- Holds a plug-in card down on its plastic bracket, and opens by hand without tools.
- Datum: the hinge's axis; y rearward, z up, in mm.
- Hinge: a 3 mm pin, fixed in two cheeks 9.5 apart. The bracket has a wall 3.5 behind the axis. The bar must swing up by 90 degrees.
- Card: 1.6 thick, top face at z -3.4, beneath the bar from y -65 to the hinge.
- Bracket's nose: 12 wide, front edge at y -75, top at z -8, underside at z -12.
- The sled's top is at z 4.3. In front of the nose the way is free to y -110.
- Warm air, up to 55 °C; flame class V0.
- Opened a few times in the sled's life; 40,000 a year.

The bar snaps under the nose, so it needs a springy plastic. I mould it in PC V0. The hook's arm is 1.5 mm thick and 12.8 mm long and bends by 0.9 mm to pass the nose: 1.5 × 1.5 × 0.9 / 12.8² = 1.2 % strain, which PC takes repeatedly if the arm's root is rounded. Left sharp, the corner between the arm's rear face and the bar's underside would be a notch on the stretched side, and PC cracks from such a notch. So that corner has a 0.75 mm radius, half the arm's thickness. At worst this shortens the free arm to 12.05 mm and raises the strain to 1.4 %, which PC still takes.

A lip reaches 6 mm forward from the hook, and a finger lifts it to free the bar.

A foot rests on the nose's top and sets the bar's height. Two pads end 0.05 mm above the card, so they stop it from rising without bending it. The bar is 9 mm wide, to turn between the cheeks, and deepens from 3 mm at the front to nearly 7 at the hinge. Its top stays at z 3.5.

The mould parts along the bar's middle. The gate sits on a flat behind the hinge, where its stub can't touch the bracket's wall. Five 3 mm holes pierce the bar from top to bottom, across the mould's opening, so a slide with five pins has to core them.

The model, in CadQuery:

```python
"""Retaining bar. About its hinge. The foot rests on the bracket's nose, two pads lie on the card, and the hook snaps under the nose; lifting its lip frees it."""

import math

import cadquery as cq

CARD_T = 1.6
DECK_Z = 24
LOW_DECK = 28
HIGH_DECK = 31
HINGE_Y = 491
HINGE_Z = 36
NOSE_Y = 416
BAR_W = 9
BAR_R = 3.5
BAR_PIN = 3
BAR_HOLES = [-7 - 14.5 * k for k in range(5)]
BAR_PADS, BAR_LIP, GATE_FLAT = (-60.5, -43), 6, 3     # the flat keeps the gate's stub off the bracket
ROOT_R = 0.75                                         # half the snap arm's thickness: PC cracks from a sharp root
INSET = BAR_W / 2 * math.tan(math.radians(0.5))


def rect(u0, u1, v0, v1):
    return [(u0, v0), (u1, v0), (u1, v1), (u0, v1)]


def pad(outline):
    """Half the bar's width of a counterclockwise YZ outline, drawing in by the taper with sharp corners."""
    way = cq.Vector(1, 0, 0)
    base = [cq.Vector(0, y, z) for y, z in outline]
    tip = []
    for i, point in enumerate(base):
        u = (point - base[i - 1]).normalized()
        v = (base[(i + 1) % len(base)] - point).normalized()
        tip.append(point + way * (BAR_W / 2) + way.cross(u + v) * (INSET / (1 + u.dot(v))))
    loops = [base, tip] + [[base[i - 1], base[i], tip[i], tip[i - 1]] for i in range(len(base))]
    faces = [cq.Face.makeFromWires(cq.Wire.makePolygon(loop, close=True)) for loop in loops]
    return cq.Workplane(obj=cq.Solid.makeSolid(cq.Shell.makeShell(faces)))


nose, under, deck, card = NOSE_Y - HINGE_Y - 0.2, DECK_Z - HINGE_Z - 0.3, LOW_DECK - HINGE_Z, HIGH_DECK + CARD_T + 0.05 - HINGE_Z
front = nose - 1.5
outline = [(0, BAR_R), (front + 2.5, BAR_R), (front, 1), (front, under - 0.6), (front - BAR_LIP, under - 0.6), (front - BAR_LIP, under - 2.2),
           (nose - 0.4, under - 2.2), (nose + 1.1, under - 0.4), (nose + 1.1, under),
           (nose, under), (nose, 0.5), (nose + 5, 0.5), (nose + 5, deck), (nose + 7, deck), (nose + 7, 0.5), (0, -3.3)]

# hinge barrel, with its flat
barrel_r = BAR_R - 0.05
barrel = (
    cq.Workplane("XY")
    .polyline([(0, 0), (BAR_W / 2, 0), (BAR_W / 2, barrel_r - INSET), (0, barrel_r)])
    .close()
    .revolve(360, (0, 0, 0), (1, 0, 0))
    .intersect(pad(rect(-BAR_R, GATE_FLAT, -BAR_R, BAR_R)))
)

half = pad(outline).union(barrel)
half = half.edges(cq.NearestToPointSelector((BAR_W / 4, nose, 0.5))).fillet(ROOT_R)     # the snap arm's root
for y in BAR_PADS:
    half = half.union(pad(rect(y - 1, y + 1, card, 1)))

pin = cq.Workplane("YZ").circle((BAR_PIN + 0.25) / 2).extrude(BAR_W, both=True)
holes = cq.Workplane("XY").pushPoints([(0, y) for y in BAR_HOLES]).circle(3 / 2).extrude(2 * BAR_R, both=True)

result = half.mirror("YZ", union=True).cut(pin).cut(holes)
```
